The hose of a pool cleaner plugs onto this part, which must turn freely in the head. Zero is the plane where it rests on sixteen 3 mm acetal balls, on a 37.8 mm circle; up is toward the hose.

- Below: a rubber lip seal, free bore 28.2 mm, from -7.2 to -3.4; a guide bore of 29.4 mm from -9.7 to -7.2; a fixed pipe that may reach up to -12.7.
- Above: a bush with its face at +2.7 and a bore of 36.2 mm up to +6.9, level with the top of the nut; a chamfer opens it to 37 mm at the face. Round the balls the nut's bore is 43.2 mm.
- Hose: a cuff for a 32 mm (1 1/4 inch) taper spigot, which must not rub on the nut.

Suction of 0.3 bar draws it down; the hose pulls it up with 50 N. Clear bore at least 22 mm. Chlorinated water, sun, 30,000 a year.

Two loads act in opposite directions, so one flange serves both: 42.4 mm across and 2.4 mm thick. Its underside runs on the balls, with 20 N of suction (0.03 N/mm² on 29 mm). Its top meets the bush when the hose pulls, at about 0.15 MPa, after 0.3 mm of end play.

The tail is 29 mm across, so the lip is squeezed by 0.4 mm a side, and it ends at -11.2, clear of the pipe. Its bore is 25.2 mm at the narrowest.

For the cuff, a taper runs from 32.8 down to 32.3 mm and ends in a 33.2 mm bead. A stop 1.2 mm above the nut keeps the cuff off it. The grip on the hose has to be tested.

PC is stiff and tough, and is injection moulded. Plain PC yellows and turns brittle in the sun, so it must be a UV-stabilised grade. Side slides form only taper and bead, so no seam crosses tail, race or journal.

The part in FreeCAD (millimetres):

```python
"""Hose spigot. z = 0 is the tail's end; the brief's zero, the plane on the balls, is at z = 11.2.

Stations (..._AT) are measured along the head's axis, where that plane is at 380.2.
"""

import math
import FreeCAD as App
import Part
from FreeCAD import Vector

BORE_DRAFT = 0.6  # degrees, on bore, tail, journal and taper
GUIDE_AT = 370.5
GUIDE_L = 2.5
GLAND_L = 4.2
SPIGOT_R, SPIGOT_END_AT = 16, 415  # 32 mm (1 1/4 inch) pool hose cuff, on a slow taper
CUFF_SQUEEZE, CUFF_BEAD, CUFF_BEAD_BACK = 0.15, 0.6, 4  # taper and bead hold the cuff with about 90 N
STOP_R, STOP_PROUD = 17.9, 1.2  # the spigot's journal; its end stops the cuff clear of the nut
TAIL_R, TAIL_AT, TAIL_BORE_R, SPIGOT_BORE_R = 14.5, 369, 12.6, 14
RACE_R, RACE_T = 21.2, 2.4
BALL_D = 3
BUSH_WALL, END_PLAY = 1.2, 0.3
NUT_LIP_T = 3
GLAND_AT = GUIDE_AT + GUIDE_L
BALLS_AT = GLAND_AT + GLAND_L
RACE_AT = BALLS_AT + BALL_D
BUSH_AT = RACE_AT + RACE_T + END_PLAY
NUT_LIP_AT = BUSH_AT + BUSH_WALL
STOP_AT = NUT_LIP_AT + NUT_LIP_T + STOP_PROUD


def slope(length, degrees=BORE_DRAFT):
    return length * math.tan(math.radians(degrees))


def outline(points, radii=()):
    """A polygon with rounded corners; the radii go with the points, 0 for a sharp corner."""
    corners = [Vector(r, 0, z) for r, z in points]
    radii = [*radii, *[0] * (len(points) - len(radii))]
    bends = []
    for i, (corner, radius) in enumerate(zip(corners, radii)):
        if radius:
            back = (corners[i - 1] - corner).normalize()
            ahead = (corners[(i + 1) % len(corners)] - corner).normalize()
            half = back.getAngle(ahead) / 2
            reach = radius / math.tan(half)
            middle = corner + (back + ahead).normalize() * (radius / math.sin(half) - radius)
            bends.append((corner + back * reach, middle, corner + ahead * reach))
        else:
            bends.append((corner, corner, corner))
    edges = []
    for i, (start, middle, end) in enumerate(bends):
        if radii[i]:
            edges.append(Part.Arc(start, middle, end).toShape())
        edges.append(Part.LineSegment(end, bends[(i + 1) % len(bends)][0]).toShape())
    return Part.Face(Part.Wire(edges))


def turned(points, radii=()):
    """A section of (radius, z) revolved about Z."""
    return outline(points, radii).revolve(Vector(0, 0, 0), Vector(0, 0, 1), 360)


def spigot_bore():
    """From the tail up; it is narrowest inside the seal."""
    length, throat, race = SPIGOT_END_AT - TAIL_AT, BALLS_AT - TAIL_AT, RACE_AT - TAIL_AT
    return [(TAIL_BORE_R + slope(throat), 0), (TAIL_BORE_R, throat), (SPIGOT_BORE_R, race + 2), (SPIGOT_BORE_R + slope(length - race - 2), length)]


length, race, stop = SPIGOT_END_AT - TAIL_AT, RACE_AT - TAIL_AT, STOP_AT - TAIL_AT
bead, taper = length - CUFF_BEAD_BACK, SPIGOT_R + CUFF_SQUEEZE
spigot = turned([(TAIL_R - 0.7, 0), (TAIL_R - slope(race) / 2, 1.5), (TAIL_R + slope(race) / 2, race), (RACE_R, race), (RACE_R, race + RACE_T),  # tail, with a lead for the seal's lip, and race
                 (STOP_R, race + RACE_T), (STOP_R - slope(stop - race - RACE_T), stop - 0.3), (STOP_R - 0.3, stop),  # journal and the cuff's stop
                 (taper + slope(bead - stop), stop), (taper, bead - 0.5), (SPIGOT_R + CUFF_BEAD, bead), (SPIGOT_R + CUFF_BEAD, bead + 0.6), (SPIGOT_R - 0.4, length),  # taper and bead
                 *reversed(spigot_bore())], [0, 0, 1, 0, 0, 0.3, 0, 0, 0.3])

result = spigot
Part.show(result)
```
